The head of a surgical microscope tilts on an axis that leaves its left side. Technicians must bare the front left of the head without dismantling that axis. This cover does it; 250 a year.

Datum: tilt axis and head's middle plane; x ahead, z up; left, as seen from the front, is -y. The joint's hub is 57 mm in diameter, and its fixed housing starts at y = -64, 66 mm round the axis. The rear cover's edge runs straight down through the axis to z = -45, slants to x = 35, z = -80, and goes on down. The right cover meets this one at y = 0.

The chassis face at y = -48 has M3 threads at (46, -86.5) and (54, 48) in x, z. A 70 mm lens ring looks down at x = 35. The eyepiece bridge's foot reaches x = 58, y = -34 on top. A 16 mm grip bar leaves from (62, -33, 28), 55° left of ahead; its set screw is reached from the front at y = -13.5, z = 28.

Because the joint passes through the side, a cover in one piece would be trapped. This one ends on the line through the axis and has only half of the hub's hole, so with the grip off it slides away forward. The hole is 59 mm, 1 mm clear of the hub.

It is moulded in PC-ABS, 2.5 mm thick, flank up. The flank lies at y = -62, just inside the tilt housing. Front and lower edges are bevelled toward it, which also gives draft. On the flank, the seam to the rear cover is about 0.6 mm wide.

Both M3 screws sit in conical wells that reach in to the chassis. They lie more than 66 mm from the axis, so the fixed housing doesn't hide them while the head is level.

Lens ring and bridge get open notches on the middle line, so the cover needn't be threaded over them. The grip bar's 18 mm hole and the 10 mm hole for its key point other ways than the tool opens, and are drilled in a jig.

The model, in CadQuery:

```python
"""Left front shell."""

import math
import cadquery as cq

SMALL_WALL = 2.5
SEAM = 0.6
SMALL_FILLET = 1.2
HEAD_HALF, HEAD_BEVEL_Y, HEAD_SIDE = 62, 40, [(-124, -100, 12), (86, -100, 10), (88, -62, 30), (78, 62, 10), (-134, 62, 14), (-134, -20, 60)]
LEFT_SEAM = [(0, 80), (0, -45), (35, -80), (35, -120)]  # the left shell is parted through the tilt axis, so its halves slide off fore and aft
GRIP_HEADING = 55
GRIP_ROOT = (62, 33, 28)
LENS_X = 35
CHASSIS_Y = (-40, 40)
CHASSIS_WALL = 8
Y = cq.Vector(0, 1, 0)
Z = cq.Vector(0, 0, 1)


def outline(corners, y, inset=0.0):
    """A polygon with rounded corners in the plane at y, drawn in by inset. Corners (x, z, radius) run counterclockwise."""
    spots = [cq.Vector(c[0], c[1], 0) for c in corners]
    path = cq.Workplane("XZ", origin=(0, y, 0))
    for k, corner in enumerate(corners):
        come = (spots[k] - spots[k - 1]).normalized()
        go = (spots[(k + 1) % len(spots)] - spots[k]).normalized()
        turn = math.atan2(come.cross(go).z, come.dot(go))
        inward = Z.cross(come + go).normalized()
        spot = spots[k] + inward * (inset / math.cos(turn / 2))
        r = max(corner[2] - inset, 1.0) if len(corner) > 2 else 0
        reach, sag = r * math.tan(abs(turn) / 2), r / math.cos(turn / 2) - r
        a, middle, b = spot - come * reach, spot + inward * sag, spot + go * reach
        path = path.lineTo(a.x, a.y) if k else path.moveTo(a.x, a.y)
        if r:
            path = path.threePointArc((middle.x, middle.y), (b.x, b.y))
    return path.close().val()


def stack(*wires):
    """The solid through a row of sections."""
    return cq.Workplane(obj=cq.Solid.makeLoft(list(wires), True))


def slab(corners, a, b, inset, draft):
    """An outline drawn from y = a to y = b, narrowing by the draft."""
    return stack(outline(corners, a, inset), outline(corners, b, inset + abs(b - a) * math.tan(math.radians(draft))))


def head_skin(t=0.0):
    """The half at +y: the front and the lower edge are bevelled toward the flank. Drawn in, it runs out past the middle."""
    flank = [(u - 26 if u > 0 else u + 5, v + 15 if v < -90 else v - 4 * (v > 0), r) for u, v, r in HEAD_SIDE]
    body = stack(
        outline(HEAD_SIDE, -t, t),
        outline(HEAD_SIDE, HEAD_BEVEL_Y - t / 2, t + 1),
        outline(flank, HEAD_HALF - t, t / 2),
    )
    return body.faces(">Y").edges().fillet(4 - t)


SCREW_M = 3
SCREW_CLEARANCE = 3.4
SCREW_Y = CHASSIS_Y[1] + SMALL_WALL + CHASSIS_WALL
SCREW_SPOTS = [(46, -86.5), (54, 48)]  # x, z
WELL_HEIGHT = 25
WELL_FILLET = 1.0


def well(x, z, t=0.0):
    """The cone of a cover that reaches in to a screw's seat: t = 0 outside, t = SMALL_WALL the room for head and driver."""
    r = 1.1 * SCREW_M + SMALL_WALL - t + 0.5
    return cq.Workplane(obj=cq.Solid.makeCone(
        r, r + 0.025 * WELL_HEIGHT, WELL_HEIGHT + SMALL_WALL - t, cq.Vector(x, SCREW_Y + t - SMALL_WALL, z), Y
    ))


OBJECTIVE_D, PLUG_D = 70, 10
STUB_D = 16

# The inside of the shell, rounded where the bevel begins
front = cq.Workplane("XY").box(200, 150, 400, centered=False).translate((0, -50, -200))
room = head_skin(SMALL_WALL).intersect(front)
room = (
    room.edges()
    .filter(lambda e: abs(e.Center().y - (HEAD_BEVEL_Y - SMALL_WALL / 2)) < 0.01)
    .fillet(SMALL_FILLET)
)
for x, z in SCREW_SPOTS:
    room = room.cut(well(x, z))

# The skin less its room, with a well down to each screw's seat
shell = head_skin().cut(room)
for x, z in SCREW_SPOTS:
    shell = shell.cut(well(x, z, SMALL_WALL).edges("<Y").fillet(WELL_FILLET))
    shell = shell.cut(
        cq.Workplane("ZX", origin=(x, SCREW_Y - SMALL_WALL - 0.3, z))
        .circle(SCREW_CLEARANCE / 2)
        .extrude(SMALL_WALL + 0.3)
    )

# For objective and bridge: on the parting
objective = cq.Workplane("XY", origin=(LENS_X, 0, -110)).circle((OBJECTIVE_D + 1) / 2).extrude(20)
port = slab([(-35, 50), (59, 50), (59, 70), (-35, 70)], -5, 35.5, inset=-2.4, draft=3.5)
parting = cq.Workplane("XY").box(400, 10 + SEAM / 2, 400, centered=(True, False, True)).translate((0, -10, 0))
tilt_housing = cq.Workplane("ZX", origin=(0, 50, 0)).circle(59 / 2).extrude(20)
shell = shell.cut(objective).cut(port).cut(parting).cut(tilt_housing)

# What lies ahead of the left seam; its edge has draft
share = slab(
    [*LEFT_SEAM, (200, LEFT_SEAM[-1][1]), (200, LEFT_SEAM[0][1])],
    HEAD_HALF + 30, -30, inset=SEAM / 2 - 0.3, draft=0.55,
)
shell = shell.intersect(share).mirror("XZ")

# x runs out along the grip's arm
stub_hole = (
    cq.Workplane("YZ", origin=(4, 0, 0))
    .circle((STUB_D + 2) / 2)
    .extrude(22)
    .rotate((0, 0, 0), (0, 0, 1), -GRIP_HEADING)
    .translate((GRIP_ROOT[0], -GRIP_ROOT[1], GRIP_ROOT[2]))
)
# for the stub's grub: with the grips drawn off, the shells come off
key_hole = (
    cq.Workplane(cq.Plane(origin=(80.4, -13.5, GRIP_ROOT[2]), normal=(1, -0.025, 0.08)))
    .workplane(offset=-4)
    .circle(PLUG_D / 2)
    .extrude(5)
)

result = shell.cut(stub_hole).cut(key_hole)
```
